A satellite's lithium-ion cell, 48 x 65 x 19 mm and 124 g, has to be held on an aluminium tray yet kept warmer than it: the tray falls to -15 °C, the cell must stay over 0 °C, and its heater gives 1.5 W. With the datum on the tray, midway between four M3 screws on a 30 x 77 mm pattern, the cell's centre lies at y 1.5 and a terminal cap stands 3 mm out of its end at negative y, from 6 mm above the cell's underside; the long edges of the cell are rounded by 4 mm. A cover, 54 x 74 mm with ears at the screws, clamps down on top of this part 8 mm above the tray. Launch brings 10 g, and four are needed a year.

The part must carry the cell and lead away little heat, so it is milled from phenolic laminate and touches the tray only on four feet, 7 mm across and 1 mm high. With laminate at about 0.3 W/m K, four rings of 29 mm² pass about 0.035 W/K. With the screws I estimate 0.05, so the heater lifts the cell nearly 30 K. That is to be tested in vacuum.

The outline follows the cover. A pocket with 0.2 mm of play shuts the cell in by a 5 mm rim, which stays under the terminal cap. Corner reliefs of 2.2 mm radius let the cell's square ends seat after milling.

The floor is 2 mm thick with a 28 x 45 mm window. About 13 cm² is left for the bond. At 10 g the cell pulls 12 N, or 0.01 MPa.

The model, in CadQuery:

```python
"""Battery seat."""

import math
import cadquery as cq

CLEARANCE = {2: 2.4, 2.5: 2.9, 3: 3.4}
TRAY_RADIUS = 6.5
RIB_FILLET = 3.2
BATTERY = (48, 65, 19)
TERMINAL_CAP = (38, 3, 9)
SEAT_FOOT, SEAT_FLOOR, SEAT_HEIGHT, SEAT_PLAY, SEAT_WINDOW, SEAT_RELIEF = 1, 3, 8, 0.2, (28, 45), 2.2
HOLDER_PLAY = 0.5
HOLDER_WALL = 2.5
HOLDER_POST = 7
HOLDER_SCREWS = (30, 77)

BATTERY_PLACE = (0, TERMINAL_CAP[1] / 2, SEAT_FLOOR)
HOLDER_INSIDE = (BATTERY[0] + 2 * HOLDER_PLAY, BATTERY[1] + TERMINAL_CAP[1] + 2 * HOLDER_PLAY)


def pack_body(foot, height):
    """Of seat and holder, with an ear for each screw."""
    x, y = [size / 2 + HOLDER_WALL for size in HOLDER_INSIDE]
    ear_x, ear_y = [size / 2 for size in HOLDER_SCREWS]
    post = HOLDER_POST / 2
    corner = 3

    # the rib fillet touches the wall and the round end of the ear
    reach = post + RIB_FILLET
    rise = y + RIB_FILLET - ear_y
    run = math.sqrt(reach**2 - rise**2)
    touch_x = run * post / reach
    touch_y = ear_y + rise * post / reach

    return (
        cq.Workplane("XY", origin=(0, 0, foot))
        .moveTo(0, 0)
        .lineTo(0, y)
        .lineTo(ear_x - run, y)
        .tangentArcPoint((ear_x - touch_x, touch_y), relative=False)
        .threePointArc((ear_x, ear_y + post), (ear_x + touch_x, touch_y))
        .tangentArcPoint((ear_x + run, y), relative=False)
        .lineTo(x - corner, y)
        .tangentArcPoint((x, y - corner), relative=False)
        .lineTo(x, 0)
        .close()
        .extrude(height - foot)
        .mirror("YZ", union=True)
        .mirror("XZ", union=True)
    )


def cell_room(size, relief):
    """A milled pocket with reliefs for the cell's corners."""
    return (
        cq.Workplane("XY", origin=BATTERY_PLACE)
        .rect(*size)
        .extrude(SEAT_HEIGHT)
        .rarray(*[side - 1.3 * relief for side in size], 2, 2)
        .circle(relief)
        .extrude(SEAT_HEIGHT)
    )


def make_battery_seat():
    feet = (
        cq.Workplane("XY")
        .rarray(*HOLDER_SCREWS, 2, 2)
        .circle(HOLDER_POST / 2)
        .extrude(SEAT_FOOT)
    )
    window = (
        cq.Workplane("XY", origin=BATTERY_PLACE)
        .rect(*SEAT_WINDOW)
        .extrude(-SEAT_FLOOR)
        .edges("|Z")
        .fillet(TRAY_RADIUS)
    )
    screws = (
        cq.Workplane("XY")
        .rarray(*HOLDER_SCREWS, 2, 2)
        .circle(CLEARANCE[3] / 2)
        .extrude(SEAT_HEIGHT)
    )
    return (
        pack_body(SEAT_FOOT, SEAT_HEIGHT)
        .union(feet)
        .cut(cell_room([size + 2 * SEAT_PLAY for size in BATTERY[:2]], SEAT_RELIEF))
        .cut(window)
        .cut(screws)
    )


result = make_battery_seat()
```
